At each side of a drive tray's front, a contact must join the tray's screen to the server's side wall. One part should serve both sides, so 1,000,000 are needed a year.

Measure x outward from the tray's side face, y forward from the screen's front face, z from mid-height; the left side is the right one turned over about y.

- The server's wall stands at x 0 to 0.4 and slides along y.
- A 2 mm rivet clamps the part to the screen: at x −11, z 5.1 on the right; at x −8.2, z −2.1 when turned over for the left.
- Two light guides pass through on the right: x −4.7, each 1.9 wide, from z −2.0 to 4.6 overall.
- The front cover leaves z ±8.8 free; 1.4 deep in y from x −13.8, and 12.4 deep outward of x −2.3.
- Contacts at most 10 mm apart; no set when pressed flush.

The wall may press this contact flat against the tray, almost 2 mm of travel in a short space. That calls for thin, hard material: stainless spring steel 301, 0.08 mm thick, formed on a multi-slide.

A flat foot lies on the screen. From it the sheet rises to a rounded crown 1.85 mm proud of the tray's side, then turns back inward to a free tip. Both flanks slope at about 35°, so the wall slides on from either direction. Because the tip is free, it can move inward onto the cover at x −2.3 instead of buckling.

Four slits divide the 17 mm width into five fingers at 3.4 mm pitch, joined at the tip, which lets them follow an uneven wall.

The foot has both rivet holes, and a slot of 2.7 × 7.4 mm for the light guides, so one part fits either side. Freedom from set when flush is to be tested.

CAD program (CadQuery, mm):

```python
"""Side contact. Drawn for the right side; turned over about y it fits the left, by its other rivet hole.

Here y = 0 is the screen's rear face, so the front face, from which the brief measures, lies at y = SHIELD_T."""

import cadquery as cq

OUTER_RIVETS = [(-45, 2.1), (43, 5.1)]
RIVET_D = 2
SHIELD_T = 0.6
FOIL_R = 0.4
CONTACT_H, CONTACT_FINGERS = 17, 5
CONTACT_T = 0.08
FOOT_X = -13.6
BED_X = -2.3
CONTACT_SECTION = [(FOOT_X, SHIELD_T + CONTACT_T / 2), (-1.4, SHIELD_T + CONTACT_T / 2, FOIL_R), (2.4, 6, 2.5), (-0.5, 10)]
RAIL_X = {-1: 53.2, 1: 54}
PIPE_W = 1.9
PIPE_H = 2.2
PIPES_Z = (-0.9, 3.5)
PIPE_NOSE_X = 49.3


def bent(section, t):
    """The outline of a strip t thick; section lists points on its middle line, with the inside radius at each bend.

    Every bend turns to the left."""
    points = [cq.Vector(p[0], p[1]) for p in section]
    normals = [cq.Vector(a.y - b.y, b.x - a.x).normalized() for a, b in zip(points, points[1:])]
    bends = []
    for p, (_, _, r), n0, n1 in zip(points[1:-1], section[1:-1], normals, normals[1:]):
        centre = p + (n0 + n1) * ((r + t / 2) / (1 + n0.dot(n1)))
        bends.append((centre, r, n0, (n0 + n1).normalized(), n1))

    first, last = normals[0] * (t / 2), normals[-1] * (t / 2)
    start = points[0] - first
    strip = cq.Workplane("XY").moveTo(start.x, start.y)
    # outside of the bends, from the first end to the last
    for c, r, n0, n, n1 in bends:
        p = c - n0 * (r + t)
        strip = strip.lineTo(p.x, p.y).threePointArc(c - n * (r + t), c - n1 * (r + t))
    for p in (points[-1] - last, points[-1] + last):
        strip = strip.lineTo(p.x, p.y)
    # and back along the inside
    for c, r, n0, n, n1 in reversed(bends):
        p = c - n1 * r
        strip = strip.lineTo(p.x, p.y).threePointArc(c - n * r, c - n0 * r)
    end = points[0] + first
    return strip.lineTo(end.x, end.y).close()


contact = bent(CONTACT_SECTION, CONTACT_T).extrude(CONTACT_H / 2, both=True)

# slots between the fingers
slots = (
    cq.Workplane("YZ", origin=(BED_X, CONTACT_SECTION[2][1] - 0.3, 0))
    .rarray(1, CONTACT_H / CONTACT_FINGERS, 1, CONTACT_FINGERS - 1)
    .slot2D(6.4, 0.5)
    .extrude(5)
)

# rivet holes and the opening for the pipes, through the foot
rivets = (
    cq.Workplane("XZ")
    .pushPoints([(side * x - RAIL_X[side], side * z) for side, (x, z) in zip((-1, 1), OUTER_RIVETS)])
    .circle(RIVET_D / 2 + 0.05)
    .extrude(-1)
)
pipes = (
    cq.Workplane("XZ", origin=(PIPE_NOSE_X - RAIL_X[1], 0, sum(PIPES_Z) / 2))
    .rect(PIPE_W + 0.8, PIPES_Z[1] - PIPES_Z[0] + PIPE_H + 0.8)
    .extrude(-1)
    .edges("|Y")
    .fillet(0.4)
)

result = contact.cut(slots).cut(rivets).cut(pipes)
```
